Behind a window in a robot's cast turret lie the cables of the arm. The window needs a cover that comes off for service, and the cable conduit has to leave through it and be held there.

Positions are from the window's centre, x forward and y up, in mm:
- Window 320 × 270 in a flat machine wall, with eight M6 threads round it: at x = −172, 0 and 172 for y = ±149, and at x = ±172 for y = 0.
- The conduit, 35 in diameter, comes out through a bought oval grommet for a 48 × 100 opening centred at (−110, 45).
- It then rises through a bought clamp at (−110, 117), whose two M6 screws stand 61 apart, side by side.
- The conduit tugs at the clamp whenever the arm moves, day and night.
- Fitters reach the outside only.
- Yearly need: 400.

The cover is also the clamp's anchor, and that sets its thickness. The clamp's screws must go in from outside, with no nut behind, so I tap M6 straight into the sheet. At 4 mm it gives four turns of thread; 2 mm would give two.

The outline is 370 × 322 mm, which laps the window by 25 mm at the sides and 26 above and below and takes in all eight screws. The corners are rounded by 20. The screw holes are 6.6 mm.

The slot for the grommet is 48 × 100 with ends rounded by 23. Its top edge lies 22 mm below the clamp's screws, so the conduit is gripped soon after it comes out.

Mild steel S235 is laser-cut flat, the two threads are tapped through a jig, and the piece is coated with its threads masked.

The part in build123d (millimetres):

```python
"""Turret cover."""

from typing import NamedTuple
from build123d import *

PITCH = {3: 0.5, 4: 0.7, 5: 0.8, 6: 1, 8: 1.25, 10: 1.5, 12: 1.75, 16: 2, 20: 2.5}
TAP_DRILL = {3: 2.5, 4: 3.3, 5: 4.2, 6: 5, 8: 6.8, 10: 8.5, 12: 10.2, 16: 14, 20: 17.5}
CLEAR = {3: 3.4, 4: 4.5, 5: 5.5, 6: 6.6, 8: 9, 10: 11, 12: 13.5, 16: 17.5, 20: 22}
WINDOW, WINDOW_AT = (320, 270), (-50, 285)
CONDUIT_X, CONDUIT_Y = -160, 402
CONDUIT_D = 35
CLAMP_SCREW = 6


def grid(xs, ys):
    return [(x, y) for x in xs for y in ys]


def pair(half):
    return -half, half


def spread(at, spots):
    return [at * Pos(*spot) for spot in spots]


def polygon(corners, at=Location()):
    """A sketch through (x, y) or (x, y, radius) corners."""
    with BuildSketch() as sketch:
        Polygon(*[corner[:2] for corner in corners], align=None)
        for x, y, *radius in corners:
            if radius:
                fillet(sketch.vertices().sort_by_distance((x, y, 0))[0], radius[0])
    return at * sketch.sketch


def oblong(x0, x1, y0, y1, radius=0, at=Location()):
    return polygon([(x, y, radius) if radius else (x, y) for x, y in ((x0, y0), (x1, y0), (x1, y1), (x0, y1))], at)


def turn(outline, at=Location(), mode=Mode.ADD):
    """Revolves an outline of (radius, z) corners."""
    revolve(polygon(outline, at * Rot(90, 0, 0)), Axis.Z.located(at), mode=mode)


class Holes(NamedTuple):
    """Like holes: z points out of the face that they enter."""
    at: Location
    spots: list
    d: float
    depth: float
    kind: str = "plain"  # plain, tapped or reamed
    through: bool = False
    counterbore: tuple = ()  # diameter, depth
    countersink: float = 0

    @property
    def drilled(self):
        """Diameter and full depth of the drill."""
        if self.kind == "tapped":
            return TAP_DRILL[self.d], self.depth + 3 * PITCH[self.d]
        return (self.d - (0.2 if self.d <= 13 else 0.5), self.depth + 0.5) if self.kind == "reamed" else (self.d, self.depth)


def tapped(at, spots, size, depth, through=False):
    return Holes(at, spots, size, depth, "tapped", through)


def drill(patterns):
    for holes in patterns:
        r, (core, deep) = holes.d / 2, holes.drilled
        outline = [(0, 0), (r, 0)]
        if holes.counterbore:
            outline = [(0, 0), (holes.counterbore[0] / 2, 0), (holes.counterbore[0] / 2, -holes.counterbore[1]), (r, -holes.counterbore[1])]
        if holes.countersink:
            outline = [(0, 0), (holes.countersink / 2, 0), (r, r - holes.countersink / 2)]
        outline.append((r, -holes.depth))
        if not holes.through and core < holes.d:
            outline += [(core / 2, -holes.depth), (core / 2, -deep)]
        outline.append((0, -holes.depth if holes.through else -deep - 0.3 * core))
        with BuildPart() as tool:
            turn(outline)
        add([at * tool.part.solid() for at in spread(holes.at, holes.spots)], mode=Mode.SUBTRACT)


def clamp_spots(d):
    return grid([0], pair(d / 2 + 13))


COVER_SPOTS = grid((-WINDOW[0] / 2 - 12, 0, WINDOW[0] / 2 + 12), pair(WINDOW[1] / 2 + 14)) + grid(pair(WINDOW[0] / 2 + 12), [0])


def disc(d, x=0, y=0):
    with BuildSketch() as sketch:
        with Locations((x, y)):
            Circle(d / 2)
    return sketch.sketch


def discs(d, spots):
    return [disc(d, *spot) for spot in spots]


def panel(width, height, radius=0):
    return oblong(*pair(width / 2), *pair(height / 2), radius)


COVER_T, SLOT = 4, (48, 100)
COVER_CLAMP, COVER_SLOT = Pos(CONDUIT_X - WINDOW_AT[0], CONDUIT_Y - WINDOW_AT[1], COVER_T) * Rot(0, 0, 90), Pos(CONDUIT_X - WINDOW_AT[0], CONDUIT_Y - WINDOW_AT[1] - 72)
TURRET_COVER_HOLES = [tapped(COVER_CLAMP, clamp_spots(CONDUIT_D), CLAMP_SCREW, COVER_T, True)]
outline = panel(WINDOW[0] + 50, WINDOW[1] + 52, 20)
thickness = COVER_T
cutouts = discs(CLEAR[6], COVER_SPOTS) + [COVER_SLOT * panel(*SLOT, 23)]
holes = TURRET_COVER_HOLES

with BuildPart() as part:
    with BuildSketch():
        add(outline)
        if cutouts:
            add(list(cutouts), mode=Mode.SUBTRACT)
    extrude(amount=thickness)
    drill(holes)

result = part.part
```
